A washable mop pad has to hold on to its spinning disc and still peel off by hand. This part sits between the two, is fixed to the disc for good, and grips the pad's loop backing. Each robot has two, so we buy 400,000 a year.

The disc's flat underside has room for it between a central collar, 36 mm in diameter, and a step at 113.6 mm. Outside the step the disc stands 0.8 mm lower, and the pad should lie flat across both.

The pad is driven at up to 180 rpm with 0.12 N m, and 0.5 N m if it jams. It is always wet in use, with cleaning agent, and comes off about once a week.

Hook-and-loop does this without any moving part, and a flat ring can be die-cut from self-adhesive sheet.

The thickness is 0.8 mm, so the tape ends level with the disc's outer rim and the pad lies flat. The ring is 113 mm outside, which leaves 0.3 mm to the step for placing it by hand. Inside it is 40 mm, which keeps it 2 mm off the collar.

That gives π x (56.5² - 20²) = 8,800 mm² of hooks. In a jam, 0.5 N m spread over this ring is a shear of about 0.0014 MPa, so turning won't tear the pad off. Peeling from the edge loads only a narrow line of hooks at a time, so the user can still pull it off easily. One full ring also leaves no loose ends for hair to lift, as separate patches would.

The model, in build123d:

```python
"""Hook tape."""

from functools import cache
from build123d import *

DRAFT = 0.6
TAPE_R, TAPE_T = (20, 56.5), 0.8  # inner and outer radius, and thickness


def disc(d, *centres):
    with BuildSketch() as sketch:
        with Locations(*(centres or [(0, 0)])):
            Circle(d / 2)
    return sketch.sketch


def prism(sketch, start, end, slope=DRAFT, plane=Plane.XY):
    """The sketch, extruded from start to end along the plane's normal, and narrowing by the draft."""
    base = plane.offset(start)
    way = plane.z_dir if end > start else -plane.z_dir
    with BuildPart() as body:
        extrude(base * sketch, abs(end - start), dir=way)
    solids = body.solids()
    if slope:
        sides = lambda solid: [f for f in solid.faces() if abs(f.normal_at().dot(way)) < 0.5]
        solids = [solid.draft(sides(solid), Plane(base.origin, z_dir=way), slope) for solid in solids]
    return Part(solids)


def rise(sketch, start, end, slope=DRAFT, plane=Plane.XY):
    """Adds a drafted extrusion to the part that is being built; its root is at start."""
    add(prism(sketch, start, end, slope, plane))


@cache
def make_hook_tape():
    with BuildPart() as tape:
        rise(disc(2 * TAPE_R[1]) - disc(2 * TAPE_R[0]), 0, TAPE_T, 0)
    return tape.part


result = make_hook_tape()
```
